- Holds a sliding air-filter drawer under a fan, below the floor of a toaster. Two a toaster, 3,000 a year.
- Datum: the fan's axis at the floor's underside. x points inward from the cabinet's left side, y along that side.
- Air grille in the floor: 86 mm in x, 81 mm in y.
- Drawer: 96 mm wide in y and 9.5 mm high, pushed in along x from the left. It reaches x 56. Ears at its outer end, 124 mm wide, must come to rest at x -52.
- Floor: M4 studs point down at x -38 and 42, y ±58.
- Legs 22 mm across stand at x -23, with their centres at least 76 mm away in y.
- The counter is 25 mm below the floor.
- Only the drawer's weight and a hand's push load it. Greasy air.

The drawer needs a floor, two sides and a stop, and a bridge-shaped strip gives all of them. It is 1 mm 304 stainless, laser-cut, with four bends.

Inside, the bridge is 98 mm wide and 10 mm deep, so the drawer has 1 mm on each side and 0.5 mm above. It is 108 mm long, from x -52 to 56. Its outer end is the stop that the ears meet, so no separate stop is needed.

A window of 80 × 88 mm lets the air up to the grille. The feet are 14 mm wide: enough for the nuts on the studs, and still 1 mm clear of the nearest leg. The whole hangs 11 mm below the floor and leaves 14 mm above the counter for air to reach the filter.

The model, in FreeCAD:

```python
"""Filter holder, drawn upside down: z = 0 is the floor's underside, and z points down.

x here is the brief's y, y is the brief's x, and the origin lies at the brief's x 2.
"""

import FreeCAD as App
import Part
from FreeCAD import Vector

SKIN = 1  # the sheet's thickness
FILTER = 124
FILTER_DROP = 10
DRAWER, DRAWER_BACK, DRAWER_EAR = 96, 56, 10  # the filter frame behind its face
HOLDER, HOLDER_FOOT, HOLDER_STUDS = (DRAWER + 4, FILTER / 2 - DRAWER_EAR + DRAWER_BACK, FILTER_DROP + SKIN), 14, (116, 80)
FAN = 92
CLEAR_M4 = 4.5


def edges_along(shape, axis):
    """The straight edges of a shape that run along an axis."""
    return [
        e for e in shape.Edges
        if isinstance(e.Curve, Part.Line) and abs(e.tangentAt(e.FirstParameter).dot(axis)) > 0.999
    ]


def hat(width, length, depth, t, foot):
    """A bridge that stands on two feet on z = 0."""
    w = width / 2
    half = [(w + foot, t), (w, t), (w, depth)]
    far = [(w + foot, 0), (w - t, 0), (w - t, depth - t)]
    points = half + [(-u, v) for u, v in half[::-1]] + [(-u, v) for u, v in far] + far[::-1]
    outline = Part.makePolygon([Vector(u, -length / 2, v) for u, v in points + points[:1]])
    body = Part.Face(outline).extrude(Vector(0, length, 0))

    def at_bend(edge):
        return abs(edge.CenterOfMass.x) < w + t / 2

    def inside(edge):
        return t / 2 < edge.CenterOfMass.z < depth - t / 2

    y_axis = Vector(0, 1, 0)
    body = body.makeFillet(t, [e for e in edges_along(body, y_axis) if at_bend(e) and inside(e)])
    return body.makeFillet(2 * t, [e for e in edges_along(body, y_axis) if at_bend(e) and not inside(e)])


opening_x, opening_y = DRAWER - 16, FAN - 4
opening = Part.makeBox(opening_x, opening_y, HOLDER[2], Vector(-opening_x / 2, -opening_y / 2, 0))
opening = opening.makeFillet(5, edges_along(opening, Vector(0, 0, 1)))

studs = [
    Part.makeCylinder(CLEAR_M4 / 2, 7, Vector(sx * HOLDER_STUDS[0] / 2, sy * HOLDER_STUDS[1] / 2, -3.5))
    for sx in (-1, 1)
    for sy in (-1, 1)
]

holder = hat(*HOLDER, SKIN, HOLDER_FOOT).cut(opening).cut(studs)

result = holder
Part.show(result)
```
